Inside a gate lock's deadbolt, a lever and a catch each swing on a pivot between two steel legs. One pivot design should serve both. Heights are from the lower leg's inner face.
- The legs are 2 mm thick and 12 mm apart. Nothing may stand above the upper leg, which slides under a shoulder with 0.25 mm to spare. Below the lower leg, 4 mm is free.
- Catch: 2 mm plate with a 5.7 mm hole, from 0.2 to 2.2 mm high. It must not ride up. A coil spring, 8.6 mm inside, sits above it.
- Lever: 11.6 mm high, with an 8.2 mm bore.
- Load: up to 500 N sideways from the catch; less from the lever.
- Greased at assembly.
- 120,000 a year, fitted from one side.

A stepped rivet does both jobs. Its lowest 2.4 mm is a 5.5 mm journal for the catch, and above that it is 8 mm across. The step holds the catch down with 0.2 mm of play. The 8 mm length carries either the spring or the lever.

The pivot drops in through the upper leg and ends flush with its outer face, 14 mm up, so nothing rubs above. Only the lower end is fastened: a 4 mm spigot through the leg, riveted to a head 6 mm across and 0.8 mm high. The upper leg steadies the top.

The 500 N acts close to the lower leg. If the spigot took it all, the shear would be 500 / 12.6 = 40 MPa. Mild C10C is enough, and it rivets without cracking. The shape steps down in one direction, so it is cold headed without machining, then zinc plated.

CAD program (CadQuery, mm):

```python
"""Pivot."""

import cadquery as cq

PLATE = 2
FLOAT = 0.2
CARRIER_H = 16
PIVOT_D, JOURNAL_D, PIVOT_SPIGOT, PIVOT_HEAD = 8, 5.5, 4, (6, 0.8)

journal, length = PLATE + 2 * FLOAT, CARRIER_H - PLATE
head_d, head_h = PIVOT_HEAD

result = (
    cq.Workplane("XY")
    .circle(PIVOT_D / 2)
    .extrude(length)
    .cut(cq.Workplane("XY").circle(PIVOT_D / 2).circle(JOURNAL_D / 2).extrude(journal))
    .union(cq.Workplane("XY").circle(PIVOT_SPIGOT / 2).extrude(-PLATE))
    .union(cq.Workplane("XY", origin=(0, 0, -PLATE)).circle(head_d / 2).extrude(-head_h))
)
```
